We need the middle of a servo motor's frame: it holds the stator, joins the two end shields and sheds the heat. Distances run from the front joint face.

- Rear joint face: at 204 mm.
- The front shield and the cover at the rear are 116 mm square with 20 mm corners. At each end a shield's 105.99 mm spigot enters 7 mm, with an O-ring 2.5 to 4.5 mm from the joint. The spigots centre the rotor in a 0.5 mm gap.
- Stator: 105.09 mm outside, from 39 to 159 mm, with six keyways 4.2 mm wide and 1.6 mm deep, one at the bottom. Its winding heads are 102 mm across.
- Four M5 tie rods run the full length on a 130 mm circle, at 45°.
- Rating plate: on one side, 25 mm above the axis, with 2 mm rivets at 7.5 and 72.5 mm.

The stator must not turn under 32 Nm, even at 120 °C. Coolant splashes the outside. 6,000 a year.

The section is the same all the way, so I extrude it in 6063-T6 and saw it to length. The four 6 mm rod holes come with the profile, and voids beside them save metal behind 3.5 mm outer walls.

Both ends are bored to 106 mm for the spigots. The stator enters from the rear and stops on a 1 mm shoulder at 39 mm. Its seat is 105 mm, a shrink fit of 0.09 mm. Aluminium outgrows steel by 0.0012 mm/K at this diameter, so the fit lets go after about 75 K. A groove 40 mm wide and 0.1 mm deep therefore holds a band of epoxy, and two M4 threads in the underside take screws that reach into the bottom keyway. These threads open into the sealed room, so the screws are set in thread sealant to keep the coolant out.

The rivet holes end in a corner void, outside the sealed room.

The model, in build123d:

```python
"""Housing, built along Z from its front joint face, with Y up.

Stations (_Z) count from the motor's flange face, 43 mm ahead of that joint face.
"""

from functools import cache
from math import cos, radians, sin
from build123d import *

BODY, BODY_R = 116, 20
HOUSING_Z = 43
SEAM_Z = 247
TIE_PCD = 130
LEAD_IN = 0.5
REGISTER_D = 106
REGISTER_L = 7
STACK_Z, STACK_L = 82, 120
STATOR_D = 105
STATOR_SCREW_PITCH = 60
GLUE_LINE = 0.1
HOUSING_BORE, HOUSING_WALL, JACKET_D = 103, 3.5, 112
BOND_W, BOND_RAMP = 40, 0.5  # groove for the stator's epoxy, in the middle of its seat
TIE_HOLE_D, TIE_TUBE_D, TIE_WEB, VOID_R = 6, 11, 3.5, 1.5
RATING_Y = 25
RATING_Z = 83
RIVET_D = 2
RIVET_DEPTH = 4.5
RIVET_PITCH = 65
HOUSING_L = SEAM_Z - HOUSING_Z
STACK_END_Z, MIDDLE_Z = STACK_Z + STACK_L, STACK_Z + STACK_L / 2


def polar(radius, angle):
    return radius * cos(radians(angle)), radius * sin(radians(angle))


def circle_of(diameter, count, start=0):
    return [polar(diameter / 2, start + 360 * k / count) for k in range(count)]


TIES = circle_of(TIE_PCD, 4, 45)
RIVETS = [RATING_Z - RIVET_PITCH / 2, RATING_Z + RIVET_PITCH / 2]
STATOR_SCREWS = [MIDDLE_Z - STATOR_SCREW_PITCH / 2, MIDDLE_Z + STATOR_SCREW_PITCH / 2]


def half_section(*points):
    """A closed outline of (radius, z) points, to be revolved about Z."""
    with BuildSketch(Plane.XZ) as sketch:
        Polygon(*points, align=None)
    return sketch.sketch


def discs(points, diameter, plane=Plane.XY):
    with BuildSketch(plane) as sketch:
        with Locations(*points):
            Circle(diameter / 2)
    return sketch.sketch


@cache
def housing_section():
    with BuildSketch() as voids:
        RectangleRounded(BODY - 2 * HOUSING_WALL, BODY - 2 * HOUSING_WALL, BODY_R - HOUSING_WALL)
        Circle(JACKET_D / 2, mode=Mode.SUBTRACT)
        with PolarLocations(TIE_PCD / 2, 4, 45):
            Circle(TIE_TUBE_D / 2, mode=Mode.SUBTRACT)
            Rectangle(2 * TIE_TUBE_D, TIE_WEB, mode=Mode.SUBTRACT)
    with BuildSketch() as section:
        RectangleRounded(BODY, BODY, BODY_R)
        Circle(HOUSING_BORE / 2, mode=Mode.SUBTRACT)
        for void in voids.faces():
            add(offset(offset(void, -VOID_R, mode=Mode.PRIVATE), VOID_R, mode=Mode.PRIVATE), mode=Mode.SUBTRACT)
        with Locations(*TIES):
            Circle(TIE_HOLE_D / 2, mode=Mode.SUBTRACT)
    return section.sketch


HOUSING_FRONT_BORE = [(REGISTER_D / 2 + LEAD_IN, 0), (REGISTER_D / 2, 1.5), (REGISTER_D / 2, REGISTER_L + 1), (HOUSING_BORE / 2, REGISTER_L + 1)]
HOUSING_REAR_BORE = [(REGISTER_D / 2 + LEAD_IN, HOUSING_L), (REGISTER_D / 2, HOUSING_L - 1.5), (REGISTER_D / 2, STACK_END_Z - HOUSING_Z + 2),
                     (STATOR_D / 2, STACK_END_Z - HOUSING_Z), (STATOR_D / 2, STACK_Z - HOUSING_Z), (HOUSING_BORE / 2, STACK_Z - HOUSING_Z)]
BOND_GROOVE = [(STATOR_D / 2 + depth, MIDDLE_Z - HOUSING_Z + z) for depth, z in (
    (0, BOND_W / 2 + BOND_RAMP), (GLUE_LINE, BOND_W / 2), (GLUE_LINE, -BOND_W / 2), (0, -BOND_W / 2 - BOND_RAMP))]

with BuildPart() as housing:
    extrude(housing_section(), amount=HOUSING_L)
    revolve(half_section((0, 0), *HOUSING_FRONT_BORE, *HOUSING_REAR_BORE[::-1], (0, HOUSING_L)), mode=Mode.SUBTRACT)
    revolve(half_section((0, BOND_GROOVE[0][1]), *BOND_GROOVE, (0, BOND_GROOVE[-1][1])), mode=Mode.SUBTRACT)
    extrude(discs([(RATING_Y, z - HOUSING_Z) for z in RIVETS], RIVET_D, Plane.YZ.offset(-BODY / 2)), amount=RIVET_DEPTH, mode=Mode.SUBTRACT)
    # Threads for the stator screws in the underside
    extrude(discs([(0, z - HOUSING_Z) for z in STATOR_SCREWS], 4, Plane.XZ), amount=BODY, mode=Mode.SUBTRACT)

result = housing.part
```
